A moulded plastic water tank in a cleaning robot is held down by two soft foam rings, and a plate must spread their force over its top; 150 a year. Taking the front column's axis as datum, a second column stands 375 mm behind, both 20 mm thick and passing through tank and plate. The tank's top runs from 54 mm on the inner side to 49 mm on the outer side and from 41 mm ahead to a filler 406 mm behind, and its edges are rounded. The steel tray above leaves 10 mm, of which the rings, 38 mm across and 7 mm thick when free, should take 5 mm.

The room fixes the thickness: 10 mm less 5 mm for the squeezed rings leaves 5 mm. I rout the plate from ABS sheet, which needs no tool and doesn't mind water.

It is 91 × 436 mm and ends 7 mm short of the filler. Two 21 mm holes pass the columns with 0.5 mm all round, so the plate can settle with the tank. The rings stand on solid sheet round those holes. Soft foam at about 12 kPa presses with some 10 N on each ring's 807 mm², a small force, but one that would stay on two spots of a creeping plastic top for years.

Between the columns are three windows of 41 × 70 mm, with 25 mm of sheet left on each side. The corners have a 26 mm radius, and the top edge a 3 mm chamfer.

The model, in FreeCAD:

```python
"""Right tank plate. The front column's axis is at x = 178, y = -170; the front is -y, the outer side +x, and z = 0 is the tank's top."""

import FreeCAD as App
import Part
from FreeCAD import Vector

COLUMN_X, COLUMN_Y, COLUMN_D = 178, (-170, 205), 20
TANK_X = 230
TANK_FRONT = -212
RIGHT_TANK_X = 124
TANK_PLATE_T = 5


def block(x0, x1, y0, y1, a, b, r):
    box = Part.makeBox(x1 - x0, y1 - y0, b - a, Vector(x0, y0, a))
    uprights = [e for e in box.Edges if abs(e.CenterOfMass.z - (a + b) / 2) < 0.01]
    return box.makeFillet(r, uprights)


def top_edges(part):
    top = part.BoundBox.ZMax
    return [e for e in part.Edges if abs(e.CenterOfMass.z - top) < 0.01]


x0, x1 = RIGHT_TANK_X + 3, TANK_X - 12
part = block(x0, x1, TANK_FRONT + 5, COLUMN_Y[1] + 24, 0, TANK_PLATE_T, r=26)
part = part.makeChamfer(3, top_edges(part))

holes = [Part.makeCylinder((COLUMN_D + 1) / 2, TANK_PLATE_T, Vector(COLUMN_X, y, 0)) for y in COLUMN_Y]
panes = [block(x0 + 25, x1 - 25, y - 35, y + 35, 0, TANK_PLATE_T, r=10) for y in (-80, 20, 120)]

result = part.cut(holes + panes)
Part.show(result)
```
